- Arm that carries the left guide channel of a removable pipetting head, out in front of a mount plate.
- Datum: head's middle plane (x to the left), mount plate's front face (y forward), channel's top face (z up).
- Mount plate: M5 screws at x = 64.5, z = 17 and 49 mm; 4 mm dowels, pressed into the plate, at x = 64.5, z = 6 and 39 mm.
- Channel below: x = 51 to 78, y = 0 to 115 mm. M4 screws come up at x = 58, y = 25.5 and 89.5 mm, 4 mm dowels at x = 61, y = 15.5 and 99.5 mm.
- The head's hood slides past at x = 43.5 mm.
- Load: the head's lock pushes the channel outward with 500 N at y = 57.5 mm. Weight adds at most 40 N.
- The channel must stay parallel to its partner on the right.
- In the user's view and reach; wiped with 70% ethanol. 150 a year.

The lock's 500 N try to bend this arm outward, and any bending would loosen the head. The arm is therefore a solid bar, 27 mm thick like the channel is wide, and 59 mm high. At the mount plate the stress is 500 x 57.5 / (59 x 27² / 6) = 4 MPa, so it hardly moves.

Position comes from dowels, not from screws. The plate's dowels slide into 4.02 mm holes in the rear end. The channel's dowels are pressed into 3.98 mm holes in the underside. Two M5 and two M4 threads only clamp.

The upper front corner is rounded to 55 mm. Bending fades out there, so the metal is not needed, and the user's hand meets no corner there. The long edges on both sides are within reach too. Sharp, they could scratch a hand, and the coat would be thin on them, so they have a 0.5 mm chamfer over the top, round the curve and down the front. The edges against the mount plate and the channel stay sharp, as these parts lie flush there.

It is milled on its side from 6061-T6 bar, and the holes in its edges are made in a jig. That suits 150 a year without tooling. White powder coat protects it from ethanol. The rear end, the underside and all holes are masked: a coat of only 0.06 mm would close the 4.02 mm holes to 3.9 mm, and an uneven one would tilt the channel.

The part in FreeCAD (millimetres):

```python
"""Left cheek.

x runs to the right from the head's middle plane, y to the rear and z up.
The mount plate's front face lies at y = 35, the channel's top face at z = 311.
"""

import FreeCAD as App
import Part
from FreeCAD import Vector

DOWN = Vector(0, 0, -1)
BACK = Vector(0, 1, 0)
BOTH = (-1, 1)
PITCH = {3: 0.5, 4: 0.7, 5: 0.8, 6: 1}  # ISO metric coarse
TIGHT, SLIP = 0.02, 0.02  # interference of pins and bushes, and the play of what they locate
MOUNT_Y, CHEEK_X, CHEEK_Y, CHEEK_Z = (35, 48), (51, 78), -80, (311, 370)
DOVETAIL_H = 11
RAIL_HALF = (MOUNT_Y[0] - CHEEK_Y) / 2
KEY_AT = (61, 42)
LOCK_Y = CHEEK_Y + RAIL_HALF
HEAD_Z = 117
HEAD_H = 177
DOVETAIL_Z = HEAD_Z + HEAD_H + DOVETAIL_H

s = -1

# Where the heads of the screws and dowels seat
CHEEK_SCREWS = [Vector(s * sum(CHEEK_X) / 2, MOUNT_Y[1] - 6, z) for z in (328, 360)]
CHEEK_DOWELS = [Vector(s * sum(CHEEK_X) / 2, MOUNT_Y[0] + 8, z) for z in (317, 350)]
CHANNEL_SCREWS = [Vector(s * 58, LOCK_Y + side * 32, DOVETAIL_Z + 0.3) for side in BOTH]
CHANNEL_DOWELS = [Vector(s * KEY_AT[0], LOCK_Y + side * KEY_AT[1], DOVETAIL_Z + 1) for side in BOTH]


def bore(d, zs, way, points):
    """A cylinder between two heights along way, at each point."""
    return [Part.makeCylinder(d / 2, zs[1] - zs[0], p + way * zs[0], way) for p in points]


def ream_for(d, length, way, points, over=SLIP):
    """Reamed holes, so much over the size of their dowels."""
    return bore(d + over, (-length - 1, 5), way, points)


def tap_for(d, length, way, points):
    """Tapped holes: blind, with room under the tip."""
    depth = length + 2 * PITCH[d]
    return (bore(d, (-depth, 0), way, points)
            + bore(d - PITCH[d], (-depth - 2 * PITCH[d], 0), way, points))


piece = Part.makeBox(
    CHEEK_X[1] - CHEEK_X[0],
    MOUNT_Y[0] - CHEEK_Y,
    CHEEK_Z[1] - CHEEK_Z[0],
    Vector(min(s * x for x in CHEEK_X), CHEEK_Y, CHEEK_Z[0]),
)
front_top = [
    e for e in piece.Edges
    if abs(e.CenterOfMass.y - CHEEK_Y) < 0.01 and abs(e.CenterOfMass.z - CHEEK_Z[1]) < 0.01
]
piece = piece.makeFillet(55, front_top)

# The side edges within reach; those against the mount plate and the channel stay sharp
side_edges = [
    e for e in piece.Edges
    if min(abs(e.CenterOfMass.x - s * x) for x in CHEEK_X) < 0.01
    and e.CenterOfMass.y < MOUNT_Y[0] - 0.01 and e.CenterOfMass.z > CHEEK_Z[0] + 0.01
]
piece = piece.makeChamfer(0.5, side_edges)

holes = tap_for(5, 16, BACK, CHEEK_SCREWS)
holes += tap_for(4, 16, DOWN, CHANNEL_SCREWS)
holes += ream_for(4, 16, BACK, CHEEK_DOWELS)
holes += ream_for(4, 16, DOWN, CHANNEL_DOWELS, over=-TIGHT)
for hole in holes:
    piece = piece.cut(hole)

result = piece.removeSplitter()
Part.show(result)
```
